Something has to hold a small 17 g motor in its cradle on the back of a gearbox, go on by hand and come off again; 6,000 are needed a year. In mm from the gearbox face and the motor's axis, the motor's back lies at 27.1 with a 10 mm boss standing 2.3 out of it, the cradle's two cheeks have outer faces 9.05 either side, and each has a lug 3.6 wide that stands out 0.8, with its catch face at 3.5 and a slope down to 6.5. Solder tabs leave one side of the motor 5.5 above and below the axis, between 23 and 25; lengths scatter by 0.21, a second motor's parts begin at 32.3, and a collision pulls with about 1.3 N.

It must spring over the lugs, so the strap is a U moulded in polypropylene, 1.4 thick. Each leg spreads about 0.75 over some 22 mm: 1.5 × 1.4 × 0.75 / 22² = 0.3% strain, far below what the material takes.

An eye with a 10.3 hole fits round the motor's rear boss and keeps the strap central. The windows are 4 wide. Their catching edge lies 0.25 past the lug's face, just over the 0.21 scatter, so the strap always clicks in and the motor can float only a little. A bar of about 2 mm stays beyond each window.

The legs narrow from 10 at the open ends to 7.1 at the eye. Their sloped edges are where the mould's halves shut, and at the solder tabs they leave 1.6 mm free on each side.

The part in CadQuery (millimetres):

```python
"""Motor strap."""

import math

import cadquery as cq

CRADLE_WALL = 1.4
CRADLE_PLAY = 0.1
SEAT_H = 2.1
LUG_W = 3.6
LUG_Z = -3.5
LUG_L = 3
STRAP_W, STRAP_T, STRAP_END, STRAP_DRAFT, STRAP_EYE_D = 10, 1.4, -1.3, 0.6, 14
STRAP_TAPER = 3  # of the legs' edges, along which the mould's halves shut
SNAP_ROOM = 0.25  # between lug and window when the strap lies on the motor
STRAP_WINDOW_W, STRAP_WINDOW_L = LUG_W + 0.4, SNAP_ROOM + LUG_L + 0.5
MOTOR_D = 20.1
MOTOR_FLAT = 15.1
MOTOR_L = 25
REAR_BOSS_D = 10
CRADLE_X = MOTOR_FLAT / 2 + CRADLE_PLAY + CRADLE_WALL  # outer face of a cheek from the motor's axis
MOTOR_BACK = SEAT_H + MOTOR_L


def trapezoid(plane, top, length, angle):
    """A wire that narrows downward from the strap's end, by an angle on each side."""
    bottom = top - length * math.tan(math.radians(angle))
    low = STRAP_END - length
    return cq.Workplane(plane).polyline([(-top, STRAP_END), (top, STRAP_END), (bottom, low), (-bottom, low)]).close()


def strap_form(inside):
    """The strap's outer body, or the room between its legs."""
    less = STRAP_T if inside else 0
    length, width = MOTOR_BACK + STRAP_T - less + STRAP_END, STRAP_W + 4 * less
    form = (
        trapezoid("XZ", CRADLE_X + 0.05 + STRAP_T - less, length, STRAP_DRAFT)
        .extrude(width, both=True)
        .faces("<Z")
        .edges("|Y")
        .fillet(2.2 - less)
    )
    # the legs narrow toward the eye
    return form.intersect(trapezoid("YZ", width / 2, length, STRAP_TAPER).extrude(MOTOR_D, both=True))


# eye round the motor's rear boss
eye = cq.Workplane("XY", origin=(0, 0, -MOTOR_BACK)).circle(STRAP_EYE_D / 2).extrude(-STRAP_T)
boss_hole = cq.Workplane("XY").circle(REAR_BOSS_D / 2 + 0.15).extrude(-2 * MOTOR_L)

# windows that hook on the lugs
windows = (
    cq.Workplane("XY", origin=(0, 0, LUG_Z + SNAP_ROOM))
    .rect(2 * MOTOR_D, STRAP_WINDOW_W)
    .extrude(-STRAP_WINDOW_L)
)

result = strap_form(False).cut(strap_form(True)).union(eye).cut(boss_hole).cut(windows)
```
